A robot's door shaft ends just above the ceiling of its bay, where a gear motor drives it. One part must guide the shaft's head and carry the motor. Datum: shaft axis and the ceiling's top face; x runs along the gearbox.

- Shaft journal: 9.92 mm across, reaching 4.5 mm above the datum face, with a 0.5 mm chamfer.
- Gearbox: 46 × 32 mm, from x = −31.5 to 14.5. Its face is 8 mm above the datum, with a centring boss 10 mm across and 0.8 mm high. M3 threads, 5 mm deep, at (8, ±9) and (−25, ±9).
- Ceiling: 5 mm thick, with countersunk M4 holes at (8, ±22), reached only from the bay below.
- Up to 6 rpm, no lubrication. A knock on the open door loads the journal with about 550 N.
- 12,000 a year.

The journal turns slowly and dry, so the block itself can be the bearing: 8 mm acetal plate, with no separate bush. One reamed 10 mm bore guides the journal from below and centres the gearbox's boss from above, which lines the two shafts up.

Less the chamfer and the bore's 0.5 mm lead-in, 3.5 mm of journal bears. A knock then presses with 550 / (3.5 × 9.92) = 16 MPa, which acetal takes for a moment.

The outline follows the gearbox, with two ears for the ceiling screws. The ears are tapped M4, since only the screw heads can be reached. The four motor screws are countersunk into the lower face, so the block lies flat on the ceiling.

The outline is laser-cut. All holes are made in one jig, because their positions to the bore decide how freely the door turns.

CAD program (build123d, mm):

```python
"""Door bearing. The block in which a door shaft's journal turns; it carries the door motor, and is screwed down from inside the bay.
It is drawn upside down: z = 0 is the face that the gearbox sits on, and z = 8 lies on the ceiling."""

from build123d import *

def aimed(at, way, x_dir=None):
    """A place whose z axis points along way."""
    return Plane(origin=at, z_dir=way, x_dir=x_dir).location


def grid(x, y, centre=(0, 0)):
    """The four corners of a hole pattern."""
    return [(centre[0] + i * x / 2, centre[1] + j * y / 2) for j in SIDES for i in SIDES]


SIDES = (-1, 1)
LEAD = 0.5  # lead-in chamfer
CLEAR = {2.9: 3.4, 3: 3.4, 4: 4.5, 4.2: 4.8, 5: 5.5, 6: 6.6, 16: 16.5}  # clearance hole for each thread
SINK = {3: 6.8, 4: 9, 6: 13.5}  # for ISO 10642
JOURNAL_D = 10
GEARBOX = (46, 32, 25)
GEARBOX_END = 14.5
GEARBOX_HOLES = grid(33, 18, (-8.5, 0))
BEARING_T, BEARING_EAR, BEARING_EARS = 8, 12, [(8, side * 22) for side in SIDES]


def holes(points, diameter):
    """Round holes in the sketch being drawn."""
    with Locations(*points):
        Circle(diameter / 2, mode=Mode.SUBTRACT)


def countersunk(points, thread, face, way=1):
    """Countersunk holes through the part being built, from its face at that height, which looks along z in that way."""
    with Locations(*[aimed((x, y, face), (0, 0, way)) for x, y in points]):
        CounterSinkHole(CLEAR[thread] / 2, SINK[thread] / 2, counter_sink_angle=90)


with BuildPart() as bearing:
    with BuildSketch():
        with Locations((GEARBOX_END - GEARBOX[0] / 2, 0)):
            RectangleRounded(*GEARBOX[:2], 3)
        SlotCenterPoint((BEARING_EARS[0][0], 0), BEARING_EARS[0], BEARING_EAR)
        holes(BEARING_EARS, 4)
    extrude(amount=BEARING_T)
    countersunk(GEARBOX_HOLES, 3, BEARING_T)
    with Locations((0, 0, BEARING_T)):
        CounterSinkHole(JOURNAL_D / 2, JOURNAL_D / 2 + LEAD, counter_sink_angle=90)

result = bearing.part
```
